- Two per robot, 400,000 a year. Each turns a wet mop pad on a floor-cleaning robot and slides up and down to lift it.
- Datum: underside of the pad, z up.
- Drive gear: bore 10.2 mm. It turns and lifts the spindle by a 2 mm steel cross pin, 16 mm long, at z 33.
- Wrap spring: 0.7 mm wire, wound 0.3 mm smaller than a 10 mm shaft. It rubs between z 11 and 22 as the spindle slides 8 mm.
- Pressure spring: 4.8 mm outside, 3.9 inside, pushes on the top end at z 36 with up to 6 N.
- Pad's disc: enters from below with a hexagon 6.05 mm across flats, from z 9.7 to 20.6. A 3 mm steel pin in it ends at z 22 and is held by a magnet 5 x 3 mm.
- 0.2 N m, 170 rpm, splash water.

It slides, turns and gets wet, so it is moulded in acetal, which needs no coating.

The shaft is 10 mm in diameter and 26 mm long, with 0.2 mm of play in the gear. The wrap spring needs a smooth surface. The mould parts along the shaft, and two flats 0.15 mm deep keep its seams below the spring's path.

The lower socket is a hexagon of 6.25 mm that narrows slightly upward, so the disc slips in easily and still takes the torque. Above it a web 1 mm thick has a 3.4 mm hole, through which the disc's pin touches the magnet. The magnet is moulded in and magnetised afterwards, so it can't fall out.

A 1.94 mm cross hole grips the pin. The 3.2 mm bore at the top is smaller than the pressure spring, which sits on the rim.

CAD program (OpenSCAD, mm):

```openscad
// Mop spindle.

$fn = 96;

DRAFT = 0.6;  // degrees
GRIP = 0.06;
GEAR_PIN = 2;
CAM_Z = 33;

SPINDLE_D = 10;
SPINDLE_Z = [10, CAM_Z + 3];
SOCKET_TOP = 22;
MAGNET = [5, 3];  // diameter, height

eps = 0.01;

// An upright round hole from z0 to z1.
module hole(d, z0, z1) {
    translate([0, 0, z0]) cylinder(d = d, h = z1 - z0);
}

// A hexagonal recess with its mouth at z0, narrowing toward its floor at z1.
module hex_socket(flats, z0, z1) {
    function corner_r(z) = (flats / 2 - (z - z0) * tan(DRAFT)) / cos(30);
    translate([0, 0, z0 - eps])
        cylinder(r1 = corner_r(z0 - eps), r2 = corner_r(z1), h = z1 - z0 + eps, $fn = 6);
}

module mop_spindle() {
    r = SPINDLE_D / 2;
    low = SPINDLE_Z[0];
    high = SPINDLE_Z[1];

    difference() {
        rotate_extrude()
            polygon([[0, low], [r - 0.4, low], [r, low + 0.8], [r, high - 0.4], [r - 0.4, high], [0, high]]);

        // flats keep the mould's seams off the wrap spring
        for (side = [0, 1])
            mirror([0, side, 0])
                translate([-3, r - 0.15, low - eps])
                    cube([6, r + 0.15, high - low + 2 * eps]);

        hex_socket(6.25, low, SOCKET_TOP - 1);
        hole(3.4, SOCKET_TOP - 1 - eps, SOCKET_TOP + eps);
        hole(MAGNET[0], SOCKET_TOP, SOCKET_TOP + MAGNET[1]);  // the magnet is moulded in, and magnetised afterwards
        hole(3.2, SOCKET_TOP + MAGNET[1] - eps, high + eps);

        // gear pin
        translate([0, 0, CAM_Z])
            rotate([0, 90, 0])
                cylinder(d = GEAR_PIN - GRIP, h = 12, center = true);
    }
}

mop_spindle();
```
